Design the table that carries magnet, target and shields in a rotating treatment head. Load: 4.3 kN, any direction. Datum: beam axis and top face; Y points to the stand.

- Side plates at X ±300: M12 screws at Y −190, 20, 220, 15 below the top.
- Primary collimator: body 130, sinking 24; flange on top, M8 at Y ±77.
- Magnet yokes: M10 from below at X ±70, Y −130 and 94.
- Shields: M16 from above at X −200 and 240, Y −120 and 150; also at (±140, ±170).
- Filter motor at (125, 0): pilot 30, four M5 on a 46 square, from below.
- Target drive: M6 from below at (±15, 107.5).
- Underneath, the head's screws must be reached from above: eight M8 on a 510 circle from 22.5°, four M6 at (±135, ±100).
- Filters turn 39 below the top, on a 125 radius about their motor. The tallest is a cone, 4 wide at its tip and 62 at its foot, 18.5 lower. Their disc, 336 wide, has holes over the head's screws when parked. Free length: Y −250 to 320.

400 a year.

Stiffness matters more than strength here, since target and magnet must keep their places as the head turns. A 30 mm plate of S355 spanning 600 mm between the side plates, with 344 mm of width left beside the collimator hole, sags about 0.09 mm under 4.3 kN and its own weight. It also leaves 9 mm over the filters. The heads of the yokes' M10 screws hang 10 mm below the plate, but the two near the filters' path sit 16 mm to either side of it, and clear the tallest cone by 2.4 mm.

The plate is 475 mm long, from Y −225 to 250. It is plasma-cut, drilled, tapped and painted. Six M12 threads, 25 deep, sit in the middle of its edges. The side plates are welded, so the table is dressed or shimmed to the width they really leave.

The collimator drops into a 131 mm hole. Shield screws get M16 threads, while yokes, motor and target drive get clearance holes for their screws from below.

Ten 15 mm holes lie over the head's screws. The other two screws lie just in front of the plate's edge, so a key reaches all twelve with the magnet's yokes in place.

The model, in build123d:

```python
"""Magnet table. Z = 0 is its underside; the top face, the brief's datum, lies at Z = 30."""

from math import cos, radians, sin
from build123d import *

HEAD_RING = (400, 470, 540, 45, 10, 430, 510, 8, 8, 22.5)
HEAD_CARRIER = (290, 384, 86, (270, 200))
CAROUSEL_MOTOR = (60, 128, 46, 5, 30, 12)
FRAME_X = 300
TABLE_T = 30
TABLE_Y = (-225, 250)
TABLE_BOLT_Y = (-190, 20, 220)
INNER_SHIELD_BOLT_Y = (-120, 150)
INNER_SHIELDS = {"Inner shield": -200, "Motor side shield": 240}
COLLAR_BOLTS = (280, 340)
YOKE_X = 50
YOKE_T = 40
YOKE_FEET = (-130, 94)
PRIMARY_D = 130
PRIMARY_BOLT_CIRCLE = 154
TARGET_MOTOR_Y = 115
TARGET_BRACKET = (50, 15)
TARGET_BRACKET_BOLT_X = 15
CAROUSEL_X = 125
ACCESS_D = 15
HIGH = (Align.CENTER, Align.CENTER, Align.MAX)
Z = Vector(0, 0, 1)
SIDES = (-1, 1)


def frame(origin, z_dir=Z, x_dir=None):
    """A place whose Z points along z_dir."""
    return Location(Plane(origin, x_dir=x_dir, z_dir=z_dir))


def polar(radius, angle, centre=(0, 0)):
    return centre[0] + radius * cos(radians(angle)), centre[1] + radius * sin(radians(angle))


def bolt_circle(diameter, count, start=0, centre=(0, 0)):
    return [polar(diameter / 2, start + 360 * k / count, centre) for k in range(count)]


def corners(width, height, centre=(0, 0)):
    return [(centre[0] + i * width / 2, centre[1] + j * height / 2) for i in SIDES for j in SIDES]


def blind_holes(places, diameter, depth):
    """Holes that run in along -Z of each place."""
    with Locations(*places):
        Cylinder(diameter / 2, depth, align=HIGH, mode=Mode.SUBTRACT)


def holes(diameter, points=((0, 0),)):
    with Locations(*points):
        Circle(diameter / 2, mode=Mode.SUBTRACT)


def panel(u0, u1, v0, v1, radius=0, mode=Mode.ADD):
    with Locations(((u0 + u1) / 2, (v0 + v1) / 2)):
        if radius:
            RectangleRounded(abs(u1 - u0), abs(v1 - v0), radius, mode=mode)
        else:
            Rectangle(abs(u1 - u0), abs(v1 - v0), mode=mode)


def edge_holes(points, thickness):
    """Places in the edge of a plate, from (u, v, angle of the edge's normal)."""
    return [frame((u, v, thickness / 2), (*polar(1, angle), 0), Z) for u, v, angle in points]


CLEAR = {3: 3.4, 4: 4.5, 5: 5.5, 6: 6.6, 8: 9, 10: 11, 12: 13.5, 16: 17.5, 20: 22}


def motor_holes(motor, centre):
    holes(motor[4] + 1, [centre])
    holes(CLEAR[motor[3]], corners(motor[2], motor[2], centre))


def carrier_bolts(carrier):
    return corners(*carrier[3])


def outer_bolts(slew):
    return bolt_circle(slew[6], *slew[8:])


COLLIMATOR_SCREWS = outer_bolts(HEAD_RING) + carrier_bolts(HEAD_CARRIER)  # reached through table and carousel, with the beam line in place


def shield_bolts(name):
    return [(INNER_SHIELDS[name], y) for y in INNER_SHIELD_BOLT_Y]


TARGET_BRACKET_BOLTS = [(s * TARGET_BRACKET_BOLT_X, TARGET_MOTOR_Y - TARGET_BRACKET[1] / 2) for s in SIDES]

with BuildPart() as part:
    with BuildSketch():
        panel(-FRAME_X, FRAME_X, *TABLE_Y)
        holes(PRIMARY_D + 1)
        holes(8, bolt_circle(PRIMARY_BOLT_CIRCLE, 2, 90))
        holes(16, [p for name in INNER_SHIELDS for p in shield_bolts(name)] + corners(*COLLAR_BOLTS))
        holes(ACCESS_D, [(x, y) for x, y in COLLIMATOR_SCREWS if y > TABLE_Y[0]])
        holes(CLEAR[10], [(s * (YOKE_X + YOKE_T / 2), y) for s in SIDES for y in YOKE_FEET])
        holes(CLEAR[6], TARGET_BRACKET_BOLTS)
        motor_holes(CAROUSEL_MOTOR, (CAROUSEL_X, 0))
    extrude(amount=TABLE_T)
    blind_holes(edge_holes([(s * FRAME_X, y, 90 - 90 * s) for s in SIDES for y in TABLE_BOLT_Y], TABLE_T), 12, 25)

result = part.part
```
